- Two of these plates, one on each side, tie together the two pivot pins of a hand tool that shrinks sheet-metal flanges.
- Datum: midway between the pins.
- Pins: hardened steel, 13.96 mm in diameter, 34 mm apart. Each reaches 7 mm past the inner face and has an M4 thread on its axis.
- The pins must sit tight and must themselves hold the two plates 10.5 mm apart, so that the arms between them stay free.
- Load: the pins pull apart with 22.5 kN per plate, rarely half as much again.
- Room: up to 12.5 mm ahead of the line through the pins, where a die passes, and up to 14 mm around each pin's axis, where an arm's rim begins.
- Used outdoors; 2,000 a year.

The pins have to locate the plates as well as pull on them, so I give each pin a blind seat 7 mm deep in a 10 mm plate. The pin bottoms there, which sets the 10.5 mm gap without a spacer. The seat is 13.94 mm, a light press on the pin. A countersunk M4 screw through the 3 mm floor holds the plate on and leaves the outside flush.

The outline is a plain slot shape, 24 mm wide with 12 mm round ends, inside the room on every side. Through a seat and its screw hole 123 mm² remains, so 22.5 kN gives 183 MPa on average. The edge of the seat sees far more, by my estimate about 900 MPa, still to be tested. That calls for 42CrMo4 hardened to a yield of about 1,400 MPa.

The plate is laser-cut from stock thickness, milled, hardened, ground in the seats and powder coated. A 0.5 mm radius eases each seat's bottom corner.

CAD program (OpenSCAD, mm):

```openscad
// Link plate.

$fn = 96;

PIVOT = [0, 17];
PIVOT_BORE = 14;
ROOT_R = 0.5;  // at the bottom corner of each seat
LINK_W = 24;
LINK_EDGE = 0.6;
LINK_T = 10;
LINK_SEAT = 7;  // the pins bottom in blind seats
LINK_SINK = 0.3;
PIN_D = PIVOT_BORE - 0.04;  // runs greased in the arm
LINK_HOLE = PIN_D - 0.02;  // ground to a light press fit
SCREW_HEAD = 8.96;
SCREW_HOLE = 4.5;
PIVOTS = [[0, -PIVOT[1]], [0, PIVOT[1]]];

eps = 0.01;

module plate() {
    hull()
        for (p = PIVOTS)
            translate(p) {
                cylinder(h = LINK_EDGE, r1 = LINK_W / 2 - LINK_EDGE, r2 = LINK_W / 2);
                translate([0, 0, LINK_EDGE])
                    cylinder(h = LINK_T - LINK_EDGE, d = LINK_W);
            }
}

// countersunk screw hole from below, pin seat from above
module pivot_hole() {
    r = LINK_HOLE / 2;
    floor_z = LINK_T - LINK_SEAT;

    rotate_extrude()
        polygon(concat(
            [
                [0, -eps],
                [SCREW_HEAD / 2, -eps],
                [SCREW_HEAD / 2, 0],
                [SCREW_HOLE / 2, (SCREW_HEAD - SCREW_HOLE) / 2],
                [SCREW_HOLE / 2, floor_z]
            ],
            [for (a = [-90 : 7.5 : 0])
                [r - ROOT_R + ROOT_R * cos(a), floor_z + ROOT_R + ROOT_R * sin(a)]],
            [
                [r, LINK_T - LINK_SINK],
                [r + LINK_SINK, LINK_T],
                [r + LINK_SINK, LINK_T + eps],
                [0, LINK_T + eps]
            ]
        ));
}

difference() {
    plate();
    for (p = PIVOTS)
        translate(p)
            pivot_hole();
}
```
